An operator steers a load by an upright grip bar. A photocell looks down behind the bar to tell whether a hand is there, and this part holds it. Sizes are level, from midway between the two M6 screws of the clamp that carries the bar's upper end.

- Clamp: flat top face, with two M6 screws passing through at x = ±9 mm.
- Grip bar: 20 mm round, upright, its axis at x = −182, y = 0.
- Photocell: 32 × 12 × 20 mm, 15 g, with two M3 threads 16 mm apart along x. Its beam leaves 10 mm beyond their middle, on the side away from the clamp. It hangs below the level of the clamp's top face.
- The beam must run parallel to the bar, 7 mm behind its surface, for about 850 mm.
- Bare hands pass close by. 150 a year.

The beam has to miss the bar by 7 mm along its whole length, and half a degree of tilt would use all of that. So the arm is one flat plate with no bends. The clamp's face and the photocell lie against the same underside, and the beam is as square as the plate is flat.

The beam belongs at x = −182, y = 17, which is the bar's 10 mm radius plus 7 mm. That puts the photocell's screws round x = −172, in 3.4 mm holes. Two 6.6 mm holes take the clamp's own screws, so no others are needed, and once tight the pair stops the arm from swinging. Until then, 0.3 mm of play all round each screw lets the beam swing 6 mm to either side, nearly all of its 7 mm. So swing the arm until the beam runs 7 mm behind the bar, and only then tighten the screws.

The plate is 3 mm stainless 304, about 20 mm wide along its length. Hands would soon wear paint off an edge like this; stainless needs none. The laser cuts outline and holes together, with 4 mm radii on the outer corners. It leaves the edges sharp, which won't do beside bare hands, so the cut plates are tumbled until the whole outline is broken by about 0.3 mm, top and bottom. The edges are drawn square, and a note in the program asks for the tumbling.

CAD program (CadQuery, mm):

```python
"""Photocell arm. Holds the photocell so that its beam runs down the back of the grip, 7 off the bar"""

import cadquery as cq

CLEAR = {3: 3.4, 4: 4.5, 5: 5.5, 6: 6.6, 8: 9, 10: 11, 12: 13.5, 16: 17.5}
GRIP_SCREW_PITCH = 18
GRIP_REACH = 182
GRIP_D = 20
PHOTOCELL_AT = (10 - GRIP_REACH, GRIP_D / 2 + 7)
PHOTOCELL_ARM_T = 3

GRIP_SCREWS = [(s * GRIP_SCREW_PITCH / 2, 0) for s in (1, -1)]
PHOTOCELL_SCREWS = [(8, 0), (-8, 0)]

x, y = PHOTOCELL_AT
# Drawn square; after laser cutting, tumble until the outline's edges are broken by about 0.3, top and bottom: bare hands pass here
result = (
    cq.Workplane("XY")
    .polyline([(17, -10), (17, 10), (x + 16, y + 9), (x - 16, y + 9), (x - 16, y - 9), (-17, -10)])
    .close()
    .pushPoints(GRIP_SCREWS)
    .circle(CLEAR[6] / 2)
    .pushPoints([(x + along, y) for along, _ in PHOTOCELL_SCREWS])
    .circle(CLEAR[3] / 2)
    .extrude(PHOTOCELL_ARM_T)
    .edges("|Z and (>X or <X)")
    .fillet(4)
)
```
